A vacuum glass lifter hangs from a welded frame. This part is the frame's lower member and also shares out the vacuum to the hoses.

Datum: the frame's middle, on this part's own axis.
- Each end is welded airtight to an upright 32 mm pipe, whose axis lies 635 mm from the middle.
- Six threaded bosses with 17 mm pilots are welded in at 157, 328 and 520 mm either side. They point toward the operator, 60° from plumb.
- Load: 6.9 kN of compression, with 250 N m of bending in the frame's plane.
- Inside: air at -80 kPa, passing from any boss to any other.
- Screw heads slide past behind it, as close as 16.5 mm to the frame's middle plane.
- Indoors, with splashed water.
- 150 a year.

One piece has to be beam and air duct, so a pipe is the natural form. The passing screw heads allow 16.5 mm from the middle plane, and a 32 mm pipe takes 16 of them.

With a 3 mm wall its section modulus is 1,815 mm³. Bending gives 250,000 / 1,815 = 138 MPa and compression 6,900 / 273 = 25 MPa, together 163 MPa against the 355 MPa yield of S355. That is for the whole pipe. A port hole takes a fifth of the wall, 55 of the 273 mm², and shifts the section's centre by 3.4 mm. If the boss carried nothing, the same loads would give up to about 255 MPa beside the hole, still under the yield. The welded boss bridges the hole and lowers that, so its weld has to be sound all round for strength as well as for the vacuum.

The pipe is sawn to 1,256 mm, and a hole cutter notches both ends to the upright pipes' radius with 0.2 mm to spare. The uprights then close the bore, and no plugs are needed. The six port holes are 17.1 mm, so the pilots locate the bosses for welding. They go through the front wall only; the back wall stays whole and airtight.

The model, in CadQuery:

```python
"""Rail. The lower rail is the vacuum manifold; the upright pipes close its coped ends."""

import cadquery as cq

PIPE_D, PIPE_WALL = 32, 3
LEG_X = 635
RAIL_END, COPE_X = LEG_X - 7, LEG_X - 0.2
PORT_LEAN = 60
PORT_HOLE = 17.1
BRANCH_X = (-520, -157, 157, 520)
SERVICE_X = 328                 # ports of the gauge (left) and the valve (right)
PORTS_X = sorted((*BRANCH_X, -SERVICE_X, SERVICE_X))

rail = (
    cq.Workplane("YZ")
    .circle(PIPE_D / 2)
    .circle(PIPE_D / 2 - PIPE_WALL)
    .extrude(RAIL_END, both=True)
)
copes = (
    cq.Workplane("XY")
    .pushPoints([(-COPE_X, 0), (COPE_X, 0)])
    .circle(PIPE_D / 2)
    .extrude(PIPE_D, both=True)
)
ports = (
    cq.Workplane("XY")
    .pushPoints([(x, 0) for x in PORTS_X])
    .circle(PORT_HOLE / 2)
    .extrude(PIPE_D)
    .rotate((0, 0, 0), (1, 0, 0), PORT_LEAN)
)

result = rail.cut(copes).cut(ports)
```
